Cables cross a robot's forearm joint through the bore of its reducer, whose shaft spins round them at up to 2,250 rpm. Design the tube that keeps them off it.

Positions are x along the joint's axis, toward the wrist. The tube is fixed to the forearm: seat face at x = 177, facing the elbow, in a recess 80 mm wide and 7 mm deep; 58 H7 bore, 17 mm long, beyond it; four M3 threads on a 68 mm circle. The reducer closes the recess at x = 170. Its bore is 46 mm.

At the elbow end the tube passes a lid whose outer face is at x = 64. Beyond that it carries a V-ring and a push-on plastic end bush, both for 44 mm tube and each taking 7 mm of length.

Inside lie a 27 mm liner and, round it, leads up to 5.5 mm thick. They twist by ±190° and turn out sideways just after the 58 mm bore. 400 a year.

Bore and shaft leave little room. A 44 mm outside clears the spinning shaft by 1 mm, and a 1.5 mm wall gives a 41 mm bore. Round the 27 mm liner that leaves a 7 mm ring for leads of 5.5 mm.

The tube runs from x = 49 to 194. Its elbow end stands 15 mm past the lid, enough for V-ring and end bush with 1 mm between them. At the other end a spigot, 0.04 mm under the 58 mm bore, centres it. The flange is 78 mm wide and 3.5 mm thick, so an M3 cap head on it still stays 0.5 mm below the reducer.

The leads bend sharply at the wrist end, so the bore flares there in three tapers from 41 to 55 mm. Left plain, the last taper would end at the mouth in a sharp edge, just where the leads turn out, and that would chafe them. So this edge has a 1 mm radius, polished before anodising, which leaves 0.5 mm of the flat end face round it. 6061-T6 hollow bar is turned and bored, with the flange holes drilled in a jig. Anodising gives the leads a hard surface to rub on.

The model, in build123d:

```python
"""Guide tube. Its z is the brief's x, along the joint's axis toward the wrist."""

import math
from typing import NamedTuple
from build123d import *

STOCK = 3                   # on machined faces of castings
LEAD = 0.5                  # lead-in chamfer
EDGE = 0.4                  # broken edge
PITCH = {3: 0.5, 4: 0.7, 5: 0.8, 6: 1, 8: 1.25, 10: 1.5, 12: 1.75, 16: 2}
CORE = {3: 2.5, 4: 3.3, 5: 4.2, 6: 5, 8: 6.8, 10: 8.5, 12: 10.2, 16: 14}
CLEAR = {3: 3.4, 4: 4.5, 5: 5.5, 6: 6.6, 8: 9, 10: 11, 12: 13.5, 16: 18}
O_DEPTH = 1.5
O_WIDTH = 2.7


def circle_of(count, diameter, centre=(0, 0), first=None):
    """Spots on a bolt circle, half a step off the axes unless the first angle is given."""
    angles = [math.radians((180 / count if first is None else first) + k * 360 / count) for k in range(count)]
    return [(centre[0] + diameter / 2 * math.cos(a), centre[1] + diameter / 2 * math.sin(a)) for a in angles]


def polar(radius, angle, centre=(0, 0)):
    return circle_of(1, 2 * radius, centre, angle)[0]


class Wave(NamedTuple):
    """Hollow strain-wave unit with a crossed-roller bearing; heights count from the fixed face."""
    fixed: float
    fixed_h: float
    fixed_pcd: float
    output: float
    length: float
    output_pcd: float
    screw: int
    bore: float
    shaft: float
    shaft_l: float


WAVE40 = Wave(135, 30, 122, 170, 56, 158, 6, 46, 59, 21)
J4_SEAT_X = 114
J4_OUT_X = J4_SEAT_X + WAVE40.length
GUIDE_SEAT, GUIDE_SPIGOT, GUIDE_SCREWS = J4_OUT_X + 7, 58, circle_of(4, 68)
ACROSS = {"+X": (0, 1, 0), "-X": (0, -1, 0), "+Y": (-1, 0, 0), "-Y": (1, 0, 0), "+Z": (1, 0, 0), "-Z": (1, 0, 0)}


def sign(side):
    return -1 if side[0] == "-" else 1


def point(side, level, spot=(0, 0)):
    """A spot on a plane across that axis; its two numbers are the other two coordinates, in order."""
    k = "XYZ".index(side[-1])
    return Vector(*spot[:k], level, *spot[k:2])


def on(side, level, spot=(0, 0)):
    """The plane at that level and spot which looks toward that side."""
    return Plane(point(side, level, spot), ACROSS[side], point(side, sign(side)))


def arcs(circles, grow=0):
    """A string drawn anticlockwise round circles (a, b, radius; negative in a hollow): each one's start, middle and end."""
    cs = [(a, b, r + grow if r else 0) for a, b, r in circles]
    ways = [math.atan2(q[1] - p[1], q[0] - p[0]) - math.asin((q[2] - p[2]) / math.dist(p[:2], q[:2])) for p, q in zip(cs, cs[1:] + cs[:1])]
    out = []
    for (a, b, r), before, after in zip(cs, ways[-1:] + ways, ways):
        turn = (after - before) % math.tau - (math.tau if r < 0 else 0)
        out.append([(a + r * math.sin(t), b - r * math.cos(t)) for t in (before, before + turn / 2, before + turn)])
    return out


def rounded(corners):
    """The circles of an anticlockwise polygon whose corners are (a, b) or (a, b, radius)."""
    out = []
    for p, c, q in zip(corners[-1:] + corners, corners, corners[1:] + corners[:1]):
        u, v = Vector(c[0] - p[0], c[1] - p[1]).normalized(), Vector(q[0] - c[0], q[1] - c[1]).normalized()
        r = math.copysign(c[2], u.cross(v).Z) if len(c) > 2 else 0
        inward = Vector(-u.Y - v.Y, u.X + v.X) * (r / (1 + u.dot(v)))
        out.append((c[0] + inward.X, c[1] + inward.Y, r))
    return out


def string(circles, place, grow=0):
    runs, edges = arcs(circles, grow), []
    for run, following in zip(runs, runs[1:] + runs[:1]):
        if math.dist(run[0], run[1]) > 1e-6:
            edges.append(Edge.make_three_point_arc(*map(place, run)))
        if math.dist(run[2], following[0]) > 1e-6:
            edges.append(Edge.make_line(place(run[2]), place(following[0])))
    return Face(Wire(edges))


def sketch(side, level, circles, grow=0):
    """The outline round those circles as a face at that level."""
    if len(circles) == 1:
        return Face(Wire.make_circle(circles[0][2] + grow, on("+" + side[-1], level, circles[0])))
    return string(circles, lambda p: point(side, level, p), grow)


def prism(axis, start, end, circles, grow=0, mode=Mode.ADD):
    extrude(sketch(axis, start, circles, grow), abs(end - start), dir=point(axis, math.copysign(1, end - start)), mode=mode)


def turned(axis, profile, spot=(0, 0), mode=Mode.ADD):
    """Revolves an anticlockwise profile of (radius, level) or (radius, level, fillet) about the axis through that spot."""
    across = Vector(0, 0, 1) if axis == "X" else Vector(1, 0, 0)
    revolve(string(rounded(profile), lambda p: point(axis, p[1], spot) + across * p[0]), Axis(point(axis, 0, spot), point(axis, 1)), mode=mode)


def chamfered(profile):
    """A lathe profile whose third numbers are chamfers, as plain points."""
    out = []
    for p, c, q in zip(profile[-1:] + profile, profile, profile[1:] + profile[:1]):
        ends = [(c[0] + (n[0] - c[0]) * c[2] / math.dist(n[:2], c[:2]), c[1] + (n[1] - c[1]) * c[2] / math.dist(n[:2], c[:2])) for n in (p, q)] if len(c) > 2 else [c]
        out += ends
    return out


def ring(inside, outside, start, end):
    return [(inside / 2, start), (outside / 2, start), (outside / 2, end), (inside / 2, end)]


class Facing(NamedTuple):
    """An open flat face: all inside the outline is cut down to level. hollow: the diameter that holds no metal."""
    name: str
    side: str
    level: float
    outline: list
    hollow: float = 0
    over: float = STOCK + 2


class Pocket(NamedTuple):
    """A recess with an outline of circles, cut from over above level to depth below it."""
    name: str
    side: str
    level: float
    outline: list
    depth: float
    over: float = 0


class Seat(NamedTuple):
    """Round recesses. cored: the diameter already open; a fit is finished to H7 and has a lead-in."""
    name: str
    side: str
    level: float
    spots: list
    d: float
    depth: float
    cored: float = 0
    over: float = 0
    fit: bool = False
    lead: bool = True


class Lead(NamedTuple):
    """The lead-in at the mouth of a bore that is cut from its other end."""
    name: str
    side: str
    level: float
    spots: list
    d: float


class Rim(NamedTuple):
    """The outer edge of a cut face, which is broken. Of a round one, span gives the angles between which the tool has room."""
    name: str
    side: str
    level: float
    outline: list
    span: tuple = (0, 360)


class Groove(NamedTuple):
    """The face groove of an O-ring with the bore d."""
    name: str
    side: str
    level: float
    spots: list
    d: float


class Holes(NamedTuple):
    """Holes of a kind: "drill", "ream" or "tap" (d is then the thread)."""
    name: str
    side: str
    level: float
    spots: list
    d: float
    depth: float
    kind: str = "drill"
    through: bool = False

    def drilled(self):
        return self.depth + (0 if self.through or self.kind == "drill" else 1 if self.kind == "ream" else 3 * PITCH[self.d])


def machine(cuts):
    """Takes the machined features out of the part that is being built."""
    for cut in cuts:
        out = sign(cut.side)
        if isinstance(cut, Facing):
            prism(cut.side, cut.level, cut.level + out * cut.over, cut.outline, mode=Mode.SUBTRACT)
        elif isinstance(cut, Pocket):
            prism(cut.side, cut.level + out * cut.over, cut.level - out * cut.depth, cut.outline, mode=Mode.SUBTRACT)
        elif isinstance(cut, Rim) and len(cut.outline) > 1:
            border = sketch(cut.side, cut.level, cut.outline).outer_wire()
            chamfer([e for e in edges() if all(border.distance_to(e @ t) < EDGE for t in (0, 0.5, 1))], EDGE)
        elif isinstance(cut, Rim):
            (*centre, r), (first, last) = cut.outline[0], cut.span
            wedge = [point(cut.side, cut.level + out * b * EDGE, polar(r + a * EDGE, first, centre)) for a, b in ((-2, 1), (1, -2), (1, 1))]
            axis = Axis(point(cut.side, 0, centre), point(cut.side, 0, (1, 0)).cross(point(cut.side, 0, (0, 1))))
            revolve(Face(Wire.make_polygon(wedge)), axis, last - first, mode=Mode.SUBTRACT)
        elif isinstance(cut, Groove):
            for spot in cut.spots:
                turned(cut.side[1], ring(cut.d, cut.d + 2 * O_WIDTH, *sorted((cut.level, cut.level - out * O_DEPTH))), spot, Mode.SUBTRACT)
        else:
            r = cut.d / 2
            if isinstance(cut, Lead):
                steps = [(r, -LEAD), (r + LEAD, 0)]
            elif isinstance(cut, Seat):
                steps = [(r, -cut.depth), (r, -LEAD), (r + LEAD, 0)] if cut.fit and cut.lead else [(r, -cut.depth), (r, cut.over)]
            elif cut.kind == "tap" and not cut.through:
                steps = [(CORE[cut.d] / 2, -cut.drilled()), (CORE[cut.d] / 2, -cut.depth), (r, -cut.depth), (r, 0)]
            else:
                steps = [(r, -cut.drilled()), (r, 0)]
            half = Face(Wire.make_polygon([(a, 0, b) for a, b in [(0, steps[0][1]), *steps, (0, steps[-1][1])]]))
            tool = Solid.revolve(half, 360, Axis.Z)
            add([tool.moved(on(cut.side, cut.level, s).location) for s in cut.spots], mode=Mode.SUBTRACT)


def cut_teeth(teeth):
    """Takes the gaps of an involute wheel out of the blank; a tooth stands on +x."""
    tip = teeth.tip() + 0.02
    root, base = tip - 0.02 - 2.25 * teeth.module, teeth.module * teeth.count / 2 * math.cos(math.radians(20))
    low, step = max(root, base), math.tau / teeth.count
    spot = lambda r, a: Vector(r * math.cos(a), r * math.sin(a), teeth.start)
    flanks = [[spot(r, step / 2 + way * (step / 2 - teeth.half_angle(r))) for r in (low, 0.6 * low + 0.4 * tip, tip)] for way in (-1, 1)]
    floor = [spot(root, step / 2 + way * (step / 2 - teeth.half_angle(low))) for way in (-1, 1)]
    corners = [flanks[0][0], *floor, flanks[1][0]] if low > root else floor
    over = [flanks[0][2], spot(tip + teeth.module, step / 2), flanks[1][2]]
    gap = Face(Wire([*(Edge.make_three_point_arc(*f) for f in flanks), *(Edge.make_line(a, b) for run in (corners, over) for a, b in zip(run, run[1:]))]))
    extrude([gap.rotate(Axis.Z, 360 * (k + teeth.ahead / (math.pi * teeth.module)) / teeth.count) for k in range(teeth.count)], teeth.end - teeth.start, dir=(0, 0, 1), mode=Mode.SUBTRACT)


def lathe_piece(profile, cuts=(), teeth=None, groove=None):
    turned("Z", chamfered(profile))
    if groove:
        turned("Z", ring(*sorted((groove.floor, 2 * groove.seat - groove.floor)), groove.start, groove.end), mode=Mode.SUBTRACT)
    machine(cuts)
    if teeth:
        cut_teeth(teeth)


GUIDE_Z, GUIDE_D, GUIDE_BORE, GUIDE_FLANGE = (49, 194), 44, 41, 3.5
MOUTH_R = 1                 # on the flare's edge, where the leads turn out; polished before anodising
GUIDE_TUBE = [(GUIDE_BORE / 2, GUIDE_Z[0], LEAD), (GUIDE_D / 2, GUIDE_Z[0], LEAD), (GUIDE_D / 2, GUIDE_SEAT - GUIDE_FLANGE), (39, GUIDE_SEAT - GUIDE_FLANGE, 0.3), (39, GUIDE_SEAT, 0.3),
              (GUIDE_SPIGOT / 2 - 0.02, GUIDE_SEAT), (GUIDE_SPIGOT / 2 - 0.02, GUIDE_Z[1], LEAD), (27.5, GUIDE_Z[1]), (23.5, GUIDE_Z[1] - 5), (21.5, GUIDE_Z[1] - 11), (GUIDE_BORE / 2, GUIDE_Z[1] - 18)]
GUIDE_TUBE_CUTS = [Holes("flange holes", "-Z", GUIDE_SEAT - GUIDE_FLANGE, GUIDE_SCREWS, CLEAR[3], GUIDE_FLANGE, through=True)]

with BuildPart() as part:
    lathe_piece(GUIDE_TUBE, GUIDE_TUBE_CUTS)
    fillet(part.edges().group_by(Axis.Z)[-1].sort_by(SortBy.RADIUS)[0], MOUTH_R)        # the inner edge of the wrist end

result = part.part
```
